Fibre dust falls through the space under a cutting table's deck, and the electrical cabinet below needs a lid against it. Take the centre line of the cross member above as datum, and its underside as height zero. The front end member's underside is 130 mm higher and lies 85 to 135 mm ahead of the line. The cabinet's back plate stands 123 to 125 mm behind the line and ends 4 mm below zero, or 12 mm below it beyond ±830 mm from the machine's middle; the frame's legs begin at 125 mm. The side walls are 2,080 mm apart. A fan blows filtered air into the cabinet, which leaves through slots in the back plate.

Four M10 nuts, 16 mm across flats, hang 8.4 mm below the cross member on the line, at ±240 and ±700 mm from the machine's middle. Two sensor leads come down at ±926 mm, 50 mm ahead of the line, in grommets for 10 mm holes. It carries only its own weight. 200 a year.

The lid has to join two members at different heights, so one sheet with a single bend does it: a flat roof under the cross member and a front wall, 132 mm high overall, that rises to the end member. Both are welded on, which leaves no joint to seal along the front.

I use 2 mm DC01, as it spans over 2 m and must weld to thick tube without burning through. The width is 2,079 mm, which leaves 0.5 mm at each side wall. The roof ends 124.5 mm behind the datum: it covers most of the back plate's thickness and stays 0.5 mm clear of the legs. It doesn't seal there: its underside is 2 mm above the plate's top, and 10 mm above it beyond ±830 mm. Only the fan's air, which blows out through this slit, keeps the dust from it.

Holes of 24 mm clear the nuts, which measure 18.5 mm over their corners. Two 10 mm holes take the lead grommets. It is powder coated with the frame.

CAD program (build123d, mm):

```python
"""Cabinet roof. x and y run from the machine's middle, with its front toward -y, and z from the floor.

The cross member's centre line is at y = -1525, and its underside, the brief's height zero, at z = 558.
"""

from build123d import *

CUT = Mode.SUBTRACT
SKIN = 1.5
SHEET = 2
END_PANEL_FIX = 738
TUBE = 100
FRAME_X = 990
FRAME_Y = 1610
FRAME_W = 2 * FRAME_X + TUBE
BEAM_UNDER = 638
LEG_Y = (-1350, 0, 1350)
CROSS_Y = (-1525, -915, -305, 305, 915, 1525)
CROSS_H = 80
BEARER_X = (-700, -240, 240, 700)
SWITCH_LEAD_X, SWITCH_LEAD_Y = 926, FRAME_Y - 35
PANEL_Y = LEG_Y[0] - TUBE / 2 - SHEET
ROOF_Z = BEAM_UNDER - CROSS_H - SHEET
ROOF_FRONT = -FRAME_Y - 12


def row(count, pitch):
    return [(k - (count - 1) / 2) * pitch for k in range(count)]


def across(axis, span):
    """The sketch plane of a feature that runs along an axis. Its coordinates are (y, z) for X, (x, z) for Y and (x, y) for Z."""
    return {"X": Plane.YZ, "Y": Plane.XZ, "Z": Plane.XY}[axis].offset(-max(span) if axis == "Y" else min(span))


def pull(sketch, axis, span, mode):
    extrude(sketch, amount=abs(span[1] - span[0]), dir=across(axis, span).z_dir, mode=mode)


def prism(points, axis, span, mode=Mode.ADD):
    """An extruded outline; a third number rounds that corner."""
    with BuildSketch(across(axis, span)) as outline:
        Polygon(*[p[:2] for p in points], align=None)
        for u, v, radius in [p for p in points if len(p) == 3]:
            fillet(outline.vertices().sort_by_distance((u, v, 0))[0], radius)
    pull(outline.sketch, axis, span, mode)


def boss(diameter, axis, span, centres=((0, 0),), mode=Mode.ADD):
    with BuildSketch(across(axis, span)) as outline:
        with Locations(*centres):
            Circle(diameter / 2)
    pull(outline.sketch, axis, span, mode)


def holes(diameter, axis, span, centres=((0, 0),)):
    boss(diameter, axis, span, centres, CUT)


def fold(points, axis, span, thickness, radius=None):
    """Bent sheet: the points run along one face, and the metal lies to their left."""
    radius = radius or thickness
    line = [Vector(*p) for p in points]
    ways = [(b - a).normalized() for a, b in zip(line, line[1:])]
    near, far = [], []
    for point, before, after in zip(line, ways[:1] + ways, ways + ways[-1:]):
        left = Vector(-before.Y - after.Y, before.X + after.X) * (thickness / (1 + before.dot(after)))
        turn = before.cross(after).Z
        near.append((point.X, point.Y) + ((radius + thickness * (turn > 0),) if abs(turn) > 1e-6 else ()))
        far.append((point.X + left.X, point.Y + left.Y) + ((radius + thickness * (turn < 0),) if abs(turn) > 1e-6 else ()))
    prism(near + far[::-1], axis, span)


with BuildPart() as roof:
    fold([(ROOF_FRONT, END_PANEL_FIX - TUBE / 2), (ROOF_FRONT, ROOF_Z), (PANEL_Y + SKIN, ROOF_Z)], "X", row(2, FRAME_W - 1), SHEET)
    holes(24, "Z", (ROOF_Z, ROOF_Z + SHEET), [(x, CROSS_Y[0]) for x in BEARER_X])  # clear the M10 nuts
    holes(10, "Z", (ROOF_Z, ROOF_Z + SHEET), [(x, -SWITCH_LEAD_Y) for x in (-SWITCH_LEAD_X, SWITCH_LEAD_X)])

result = roof.part
```
